- The front seat of a caulking gun's cartridge frame: it takes the whole thrust, 1,500 N, from the cartridge's shoulder.
- Datum: the cartridge's axis; up is the loading side.
- Cartridge 47 to 50 mm across, with a 15 mm spigot in front. It is already held at the tail when its front end drops in from above, nozzle attached.
- Two straps grip the outside at a radius of 27.5 mm, one on each side, centred 15° below the horizontal. Their upper edges are 4.6 mm above the axis.
- The straps' joints lie 10 mm behind the cup's front face.
- Wet sealant, rain, knocks on site.
- Yearly need: 100,000.

The cup must be open on top yet stiff in front. I draw it from 2 mm mild steel S235 and trim the opening after the draw. It is spot welded to the straps, then powder coated.

A slot, 21 mm wide round the axis, clears the spigot by 3 mm each side. Upward it flares by 18.5° on either side to guide the nozzle in. The slot weakens the floor, hence the 2 mm sheet. I estimate 205 MPa against a yield of 235, with small local peaks above it; this needs a load test.

The outside is 55 mm to suit the straps, which leaves a 51 mm bore. Below the straps' upper edges the wall is 16 mm deep, long enough for the welds. Above them it is cut down to a 5.5 mm lip, and is gone from 19.6 mm up, so the cartridge has little to climb over. The two horns that remain have round corners.

The model, in FreeCAD:

```python
"""Front cup. The cartridge's axis is Z, the loading side is +Y, and the front face lies at z = 0."""

from math import radians, tan
import FreeCAD as App
import Part
from FreeCAD import Vector

SHEET = 1.5  # rear cup and straps
FRONT_T = 2
CUP_BORE, CUP_CORNER = 52, 2.5  # the bore is that of the frame's rear cup, which shares CUP_R; here it is 51
CUP_R = CUP_BORE / 2 + SHEET
FRONT_DEPTH = 16
NOZZLE_SLOT, SLOT_FLARE = 21, 18.5  # clears the cartridge's 15 mm spigot
SLOT_HALF = NOZZLE_SLOT / 2 * tan(radians(45 - SLOT_FLARE / 2))
SLOT_SIDE = [(SLOT_HALF, -NOZZLE_SLOT / 2),
             (SLOT_HALF + CUP_BORE * tan(radians(SLOT_FLARE)), CUP_BORE - NOZZLE_SLOT / 2)]
HORN_Z, HORN_TOP, HORN_DEPTH, HORN_R, LOBE_R = 4.6, 19.6, 5.5, 3, 2


def both_sides(corners):
    return corners + [(-y, z) for y, z in reversed(corners)]


def prism(points, along):
    return Part.Face(Part.makePolygon(points + points[:1])).extrude(along)


def edges_along(shape, axis):
    return [e for e in shape.Edges
            if e.Curve.TypeId == "Part::GeomLine"
            and e.tangentAt(e.FirstParameter).cross(axis).Length < 1e-6]


def round_bottomed(radius, height, corner, z=0):
    cylinder = Part.makeCylinder(radius, height, Vector(0, 0, z))
    bottom = min(cylinder.Edges, key=lambda e: e.CenterOfMass.z)
    return cylinder.makeFillet(corner, [bottom])


def drawn_cup(depth, thickness):
    outside = round_bottomed(CUP_R, depth, CUP_CORNER + thickness)
    inside = round_bottomed(CUP_R - thickness, depth, CUP_CORNER, thickness)
    return outside.cut(inside)


slot = prism([Vector(x, y, -2) for x, y in both_sides(SLOT_SIDE)], Vector(0, 0, FRONT_DEPTH + 4))
slot = slot.makeFillet(NOZZLE_SLOT / 2 - 0.5,
                       [e for e in edges_along(slot, Vector(0, 0, 1)) if e.CenterOfMass.y < 0])

slotted = Part.makeCylinder(CUP_R + 0.1, FRONT_DEPTH + 2, Vector(0, 0, -1)).cut(slot).removeSplitter()
slotted = slotted.makeFillet(LOBE_R,
                             [e for e in edges_along(slotted, Vector(0, 0, 1)) if e.CenterOfMass.y > CUP_R / 2])

# Above the straps the rim is trimmed back to two round horns, so that the cartridge drops in
trim = prism([Vector(-CUP_R - 1, y, z) for y, z in
              [(HORN_Z, CUP_R), (HORN_Z, HORN_DEPTH), (HORN_TOP, HORN_DEPTH), (HORN_TOP, -2),
               (CUP_R, -2), (CUP_R, CUP_R)]],
             Vector(2 * (CUP_R + 1), 0, 0))
trim = trim.makeFillet(HORN_R,
                       [e for e in edges_along(trim, Vector(1, 0, 0))
                        if abs(e.CenterOfMass.z - HORN_DEPTH) < 1e-6])

result = drawn_cup(FRONT_DEPTH, FRONT_T).common(slotted).cut(trim).removeSplitter()
Part.show(result)
```
